- Carries the torque from a gearbox shaft into a drive wheel whose body, glass-filled polypropylene, is moulded round this part.
- Datum: the shaft's outer end, on its axis.
- Shaft: 12 mm with two flats 10 mm apart, over the last 18 mm. An M6 thread in its end takes a 20 mm long screw.
- Under the screw's head lies a washer 18 mm across and 1.6 thick, which also covers the wheel body. Its inner face is 4 mm outside the datum.
- Torque: 4.5 N m at peak, in both directions, with constant reversing. The wheel must not work loose.
- Wet grass and hose water.
- 40,000 a year.

Reversing torque would wear plastic flats loose, so the shaft drives steel. At 40,000 a year, pressing and sintering forms the flats and the hexagon without cutting. It asks for a shape that runs straight along the axis. Zinc plating guards against rust, but resin must seal the pores first, or they trap plating salts that rust the steel from within.

The pocket is 17 mm deep, with 0.08 mm of clearance on the shaft and a bevelled mouth. Its floor is 4 mm thick with a 6.4 mm hole. The screw draws that floor onto the shaft's end, so the clamping load runs through steel.

Outside, a hexagon 17 mm across flats and 19 mm long turns the wheel body. At 4.5 N m its faces press on the plastic with about 7 MPa at most. The corners are rounded to 1.5 mm.

A round nose of 14 mm carries on for the last 2 mm to the washer. Plastic can close over the hexagon's shoulder there, and this keeps the hub from sliding outward in the wheel body. The washer keeps the wheel body from sliding outward off the hub.

The part in OpenSCAD (millimetres):

```openscad
// Wheel hub. z points outward, and the shaft's outer end lies at z = 26. The screw draws the pocket's floor onto the shaft's end, and the flats drive steel on steel

$fn = 96;
eps = 0.01;

HUB_Z = [9, 30];
HUB_HEX = 17;
HUB_NOSE = 14;
HUB_HOLE = 6.4;
HUB_FLOOR = 26;
HUB_LIP = 2;
SHAFT_D = 12;
SHAFT_FLATS = 10;
FIT = 0.08;
HEX_FILLET = 1.5;
POCKET_CHAMFER = 0.5;

// The hub's outside: a hexagon, and a round nose for the wheel's washer.
module hub_blank() {
    translate([0, 0, HUB_Z[0]]) {
        linear_extrude(HUB_Z[1] - HUB_LIP - HUB_Z[0])
            offset(r = HEX_FILLET) offset(delta = -HEX_FILLET)
                circle(r = HUB_HEX / 2 / cos(30), $fn = 6);
        cylinder(h = HUB_Z[1] - HUB_Z[0], d = HUB_NOSE);
    }
}

// Half of the pocket's section, w wide, with its chamfered mouth.
module pocket_profile(w) {
    polygon([
        [0, HUB_Z[0] - eps],
        [w + POCKET_CHAMFER + eps, HUB_Z[0] - eps],
        [w, HUB_Z[0] + POCKET_CHAMFER],
        [w, HUB_FLOOR],
        [0, HUB_FLOOR]
    ]);
}

// A round section with two flats.
module hub_pocket() {
    intersection() {
        rotate_extrude()
            pocket_profile((SHAFT_D + FIT) / 2);
        rotate([90, 0, 90])
            linear_extrude(2 * SHAFT_D, center = true)
                hull_free_section((SHAFT_FLATS + FIT) / 2);
    }
}

// The pocket's section across the flats.
module hull_free_section(w) {
    union() {
        pocket_profile(w);
        mirror([1, 0]) pocket_profile(w);
    }
}

difference() {
    hub_blank();
    hub_pocket();
    translate([0, 0, HUB_Z[0] - eps])
        cylinder(h = HUB_Z[1] - HUB_Z[0] + 2 * eps, d = HUB_HOLE);
}
```
